This is the base of a toy robot's drive unit. A child presses it into the frame; a pull of 10 to 20 N frees it. Datum: centre of the deck's top; x left, y to the tail, z up.

- Frame: opening 89 mm long, 24.1 mm wide between its folded edges and narrowing to 16 mm at both ends. End walls' outer faces at y ±50.75, with slots 3 mm wide from z −4.7 to −2.5, at x 3.2 (rear) and −3.2 (front). A 3.1 mm hole at (14, 43) and a slot at (12.5, −43).
- Left gear train: axes along x at z −12, y 0, −6.6 and −12.9; motor, 7 by 16.5 mm, at y −19.2. The right train is the same, turned half round. A cover closes both from below at z −12.
- Cell: 20 by 32 by 4 mm. Board: underside at z 2, with a lid over it, a switch at y 47.5 and a USB socket whose mouth is at y 59.8. Tapping screws, 1.7 by 7 mm, hold the cover at x 0, y ±27.2 and the lid at x 0, y ±42. Infrared receivers at y ±55.7 face down, but must see level light from outside.

50,000 a year.

The receivers need a clear case, so it is moulded in clear ABS, with 1.1 mm walls and 0.6° of draft. A flange rests on the deck. Below it come a bay for the cell and the upper half of the gearbox, whose seats end in the plane of the axes, so shafts and motors are simply laid in.

A lug hangs outside each end wall. In its floor a hollow 45° cone turns level light up to the receiver. Part of its inner wall is cut free as a level spring arm, 8 mm long and 0.9 mm thick. The barb's 0.55 mm strains it by 1.5 × 0.9 × 0.55 / 8² = 1.2%. The barb's back slopes by 30°, which draws the unit down. An arm is 5.2 mm high, and at 2000 MPa takes 2000 × 5.2 × 0.9³ × 0.55 / (4 × 8³) = 2.0 N to bend. At a friction of 0.2 the two let go at an estimated 2 × 2.0 × (0.2 + tan 60°) / (1 − 0.2 × tan 60°) = 12 N, and at 0.3 at 17 N. With a back of 25° they would let go only at 28 N at a friction of 0.3, which is 8 N too much. The windows that free the arms open upward, so the mould needs no slides.

Two pegs, both on the left, place the unit and keep it from going in turned round.

The model, in CadQuery:

```python
"""Tub. The clear base: a flange on the deck, a bay for the cell, the gearbox's upper half and a lug over each end wall."""

import cadquery as cq
from math import radians, tan

SHEET = 0.7
DECK = 39  # top of the frame: heights here count from the floor, but the solid's origin is on the deck's top
FRAME_Y = 50.4
CATCH_X, CATCH_W, CATCH_Z, CATCH_H, CATCH = 3.2, 2.4, 36.5, 2.2, 0.55  # the module's barbs in the end walls
CATCH_ARM, CATCH_REACH, CATCH_SLIT = 0.9, 8, 1  # each is on a level spring arm, which it strains by 1.2%
CATCH_RAMP = 30  # its sloping back draws the module down, and lets go at 12 to 17 N; at 25 degrees it could hold 28 N
CATCH_DRAW = 0.04
PEGS, PEG_D, PEG_L = [(14, 43), (12.5, -43)], 3, 1.8  # on the left only: they place the module, and keep it from going in turned round
CRANK_Z = 27
WALL = 1.1
DRAFT = 0.6
FLANGE = [(7.5, -61.3), (14.3, -52), (15.5, -40), (18.5, 40), (18.5, 53.5), (8.5, 60.8)]  # it ends short of a USB plug's grip
FLANGE_TOP = DECK + WALL
LID_KEYS, BOARD_RESTS = [(12.2, -39), (15.1, 39)], [(8.6, -48), (8.6, 49)]
BOARD_POSTS, POST_D = (-19, 3.5), 2.2  # tub and lid hold the board between them here
TUB_X = 11.8
BAY_FRONT = -30
BAY_REAR = 38.5
BAY_FLOOR = 33
GEARBOX_Y = 24.6
LUG_X, LUG_IN, LUG_OUT, LUG_Z, LUG_EDGE = 6.5, FRAME_Y + 0.7, 60.3, 31, 0.8
MIRROR_Y, MIRROR_D, MIRROR_CONE = (LUG_IN + LUG_OUT) / 2, 5.2, 2.3  # a hollow cone in each lug turns level infrared light up to its receiver
BOARD_Z = 41
LID_SCREW_Y = 42
COVER_SCREW_Y = 27.2
BOSS_D = 3.8
PILOT_D = 1.4
CLEAR_D = 1.9
BUTTON_Y = 47.5
LEAD_HOLE = (8.2, 3.9)
LEAD_HOLE_D = 4.6
MODULE = 0.3
PINION_TEETH = 10
WHEEL_TEETH = 32
OUTPUT_TEETH = 34
STAGE = MODULE * (PINION_TEETH + WHEEL_TEETH) / 2
SECOND_Y = -MODULE * (PINION_TEETH + OUTPUT_TEETH) / 2
FIRST_Y, MOTOR_Y = SECOND_Y - STAGE, SECOND_Y - 2 * STAGE
WHEEL_W, PINION_W, END_PLAY = 1.5, 2.3, 0.1
FIRST_X, SECOND_X, OUTPUT_X, OUTPUT_HUB = 5.7, 3.6, 3.8, 1.8
PIN_D = 1
PIN_L = 6
MOTOR_D = 7
MOTOR_L = 16.5
MOTOR_X = 6.7
MOTOR_STOP, PINION_ROOM = (-2, -1), 4.2  # a rib behind the motor, across from its leads; the opening ahead of it, wider than the pinion
SHAFT_D = 1.5
COLLAR_X = OUTPUT_X + WHEEL_W
COLLAR_W = 0.5
CRANK_HUB_D = 3.4
CRANK_HUB_X = 8


def both_sides(half):
    """A whole outline from its half at +X."""
    return [*half, *((-x, y) for x, y in reversed(half))]


def block(x0, x1, y0, y1, z0, z1, radius=0.3):
    """A block from z0 to z1, narrowing by the draft."""
    def section(z, less):
        return (
            cq.Sketch()
            .rect(x1 - x0 - 2 * less, y1 - y0 - 2 * less)
            .vertices()
            .fillet(radius - less)
            .moved(cq.Location(cq.Vector((x0 + x1) / 2, (y0 + y1) / 2, z - DECK)))
        )

    narrowing = abs(z1 - z0) * tan(radians(DRAFT))
    return cq.Workplane("XY").placeSketch(section(z0, 0), section(z1, narrowing)).loft(ruled=True).val()


def post(x, y, d, z0, z1):
    """A round post from z0 to z1, narrowing by the draft."""
    height = abs(z1 - z0)
    return cq.Solid.makeCone(
        d / 2, d / 2 - height * tan(radians(DRAFT)), height, cq.Vector(x, y, z0 - DECK), cq.Vector(0, 0, z1 - z0)
    )


def group(solids):
    return cq.Workplane("XY").newObject(list(solids))


def pairs(*solids):
    """Features and their twins, half a turn round the module's middle."""
    return group([*solids, *(s.rotate(cq.Vector(0, 0, 0), cq.Vector(0, 0, 1), 180) for s in solids)])


def pedestals():
    """They stand on the bay's floor and end in the plane of the axes. The right gear train is the left one turned round."""
    inside, length, grow = TUB_X - WALL + 0.3, PINION_W + WHEEL_W, (BAY_FLOOR - CRANK_Z) * tan(radians(DRAFT)) / 2
    rows = [(x0, x1, y - 1.15, y + 1.15) for x, y in ((FIRST_X, FIRST_Y), (SECOND_X, SECOND_Y))
            for x0, x1 in ((x - END_PLAY - 1.9, x - END_PLAY), (x + length + END_PLAY, min(x + length + END_PLAY + 1.9, inside)))]
    rows += [(COLLAR_X + COLLAR_W + END_PLAY, 7.3, -1.4, 1.4)]
    rows += [(x, x + 1, 0.6 - GEARBOX_Y, MOTOR_Y + MOTOR_D / 2 + 0.7) for x in (MOTOR_X - MOTOR_L + 2.5, 1.4, MOTOR_X + 0.05)]
    rows += [(-inside, MOTOR_X - MOTOR_L - END_PLAY, *(MOTOR_Y + y for y in MOTOR_STOP))]
    middle = OUTPUT_X - OUTPUT_HUB - END_PLAY
    twins = pairs(*(block(x0 - grow, x1 + grow, y0, y1, BAY_FLOOR, CRANK_Z, 0.2) for x0, x1, y0, y1 in rows))
    return group([block(-middle, middle, -1.4, 1.4, BAY_FLOOR, CRANK_Z, 0.2), *twins.vals()])


def seats():
    """Half of each lies in the tub, half in the gear cover. Pins and motors are gripped; shafts and crank hubs run."""
    # Rows of y, diameter, x and length
    rows = [(y, PIN_D - 0.02, x + (PINION_W + WHEEL_W - PIN_L) / 2 - 0.05, PIN_L + 0.1) for x, y in ((FIRST_X, FIRST_Y), (SECOND_X, SECOND_Y))]
    rows += [(0, SHAFT_D + 0.1, 0, CRANK_HUB_X)]
    rows += [(MOTOR_Y, MOTOR_D - 0.04, MOTOR_X - MOTOR_L, MOTOR_L - 0.5), (MOTOR_Y, PINION_ROOM, MOTOR_X - 0.2, 1.4)]
    rows += [(0, CRANK_HUB_D + 0.15, CRANK_HUB_X, 5)]
    return pairs(*(cq.Solid.makeCylinder(d / 2, long, cq.Vector(x, y, CRANK_Z - DECK), cq.Vector(1, 0, 0)) for y, d, x, long in rows))


def pin_lead_ins():
    """The mouths of the pins' seats are chamfered."""
    half = [(0.38, -0.3), (PIN_D / 2 + 0.3, 0), (0.38, 0.3)]
    return pairs(*(
        cq.Workplane("YZ", origin=(x + (PINION_W + WHEEL_W - PIN_L) / 2 - 0.05, y, CRANK_Z - DECK))
        .polyline(both_sides(half))
        .close()
        .extrude(PIN_L + 0.1)
        .val()
        for x, y in ((FIRST_X, FIRST_Y), (SECOND_X, SECOND_Y))
    ))


def lug(inset, z0, z1):
    """Hangs outside an end wall, with an infrared receiver looking down into it."""
    def section(z, less):
        depth = LUG_OUT - LUG_IN - 2 * less
        return (
            cq.Sketch()
            .rect(2 * (LUG_X - less), depth)
            .vertices("<Y")
            .fillet(1.5 - less)
            .reset()
            .vertices(">Y")
            .fillet(0.49 * depth)
            .moved(cq.Location(cq.Vector(0, MIRROR_Y, z - DECK)))
        )

    narrowing = (z0 - z1) * tan(radians(DRAFT))
    return cq.Workplane("XY").placeSketch(section(z0, inset), section(z1, inset + narrowing)).loft(ruled=True).val()


def catch_tip():
    """Y and Z of the rear barb's tip. From there its back rises under the slot's upper edge."""
    return FRAME_Y + SHEET / 2 - CATCH, CATCH_Z + CATCH_DRAW - CATCH * tan(radians(CATCH_RAMP))


def catch_windows():
    """They free each lug's inner wall as a spring arm: one above it, one behind it and one at its end."""
    root, end, back = CATCH_X - CATCH_REACH, CATCH_X + CATCH_W / 2, LUG_IN + CATCH_ARM
    front, behind, beyond = catch_tip()[0] - 0.4, back + CATCH_SLIT, end + CATCH_SLIT
    rows = [(root, beyond, front, behind, catch_tip()[1]), (root, beyond, back, behind, LUG_Z), (end, beyond, front, behind, LUG_Z)]
    return pairs(*(block(x0, x1, y0, y1, FLANGE_TOP, z) for x0, x1, y0, y1, z in rows))


inner, (tip, tip_z) = TUB_X - WALL, catch_tip()
crest, heel = tip_z + (LUG_IN - tip) * tan(radians(CATCH_RAMP)), CATCH_Z - CATCH_H
barb = [(tip, tip_z - 0.3), (tip, tip_z), (LUG_IN, crest), (LUG_IN + CATCH_ARM - 0.1, crest), (LUG_IN + CATCH_ARM - 0.1, heel), (LUG_IN + 0.1, heel)]

tub = (
    cq.Workplane("XY")
    .polyline(both_sides(FLANGE))
    .close()
    .extrude(WALL)
    .edges("|Z")
    .fillet(1.5)
    .union(pairs(lug(0, DECK, LUG_Z)))
    .edges("<Z")
    .fillet(LUG_EDGE)
    .union(block(-TUB_X, TUB_X, BAY_FRONT, BAY_REAR, DECK, BAY_FLOOR, 2))
    .union(block(0.07 - TUB_X, TUB_X - 0.07, -GEARBOX_Y, GEARBOX_Y, BAY_FLOOR + 0.5, CRANK_Z, 2))
    .cut(block(-inner, inner, BAY_FRONT + WALL, BAY_REAR - WALL, FLANGE_TOP, BAY_FLOOR + WALL, 1))
    .cut(block(0.1 - inner, inner - 0.1, WALL - GEARBOX_Y, GEARBOX_Y - WALL, CRANK_Z, BAY_FLOOR, 1))
    .cut(pairs(lug(WALL, FLANGE_TOP, LUG_Z + WALL)))
)

# Infrared mirrors; spring arms with their barbs; pegs for the frame
mirror = cq.Solid.makeCone(MIRROR_CONE, 0.1, MIRROR_CONE - 0.1, cq.Vector(0, MIRROR_Y, LUG_Z - DECK), cq.Vector(0, 0, 1))
catch = (
    cq.Workplane("YZ", origin=(CATCH_X, 0, 0))
    .polyline([(y, z - DECK) for y, z in barb])
    .close()
    .extrude(CATCH_W / 2 - 0.05, both=True)
)
down = cq.Vector(0, 0, -1)
peg_roots = [cq.Solid.makeCylinder(PEG_D / 2, PEG_L - SHEET, cq.Vector(x, y, 0), down) for x, y in PEGS]
peg_ends = [cq.Solid.makeCone(PEG_D / 2, PEG_D / 2 - 0.4, SHEET, cq.Vector(x, y, SHEET - PEG_L), down) for x, y in PEGS]
tub = (
    tub.union(pairs(post(0, MIRROR_Y, MIRROR_D, LUG_Z + WALL, LUG_Z + MIRROR_CONE + WALL)))
    .cut(pairs(mirror))
    .cut(catch_windows())
    .union(pairs(catch.val()))
    .union(group(peg_roots))
    .union(group(peg_ends))
    .cut(group(post(x, y, PEG_D - 1.8, FLANGE_TOP, DECK - SHEET) for x, y in PEGS))
)

# Screw bosses, tied to the gearbox by ribs; posts under the board and its switch; pegs for the lid
tub = (
    tub.union(pairs(post(0, COVER_SCREW_Y, BOSS_D + 0.2, BAY_FLOOR, CRANK_Z - 0.6)))
    .union(pairs(block(-0.5, 0.5, GEARBOX_Y - 0.5, COVER_SCREW_Y - 1.2, BAY_FLOOR, CRANK_Z + 0.3, 0.2)))
    .union(pairs(post(0, LID_SCREW_Y, BOSS_D + 0.3, FLANGE_TOP, BOARD_Z)))
    .union(group(post(x, y, 2, FLANGE_TOP, BOARD_Z) for x, y in both_sides(BOARD_RESTS)))
    .union(group(post(0, y, POST_D, BAY_FLOOR + WALL, BOARD_Z) for y in BOARD_POSTS))
    .union(post(0, BUTTON_Y, 3, FLANGE_TOP, BOARD_Z))
    .union(group(post(x, y, 1.4, FLANGE_TOP, FLANGE_TOP + 1.5) for x, y in both_sides(LID_KEYS)))
    .union(pedestals())
    .cut(seats())
    .cut(pin_lead_ins())
    .cut(pairs(post(0, COVER_SCREW_Y, PILOT_D + 0.05, CRANK_Z - 0.6, BAY_FLOOR)))
    .cut(pairs(post(0, LID_SCREW_Y, CLEAR_D + 0.05, DECK, BOARD_Z)))
    .cut(pairs(post(*LEAD_HOLE, LEAD_HOLE_D, BAY_FLOOR + WALL, BAY_FLOOR)))
)

result = tub
```
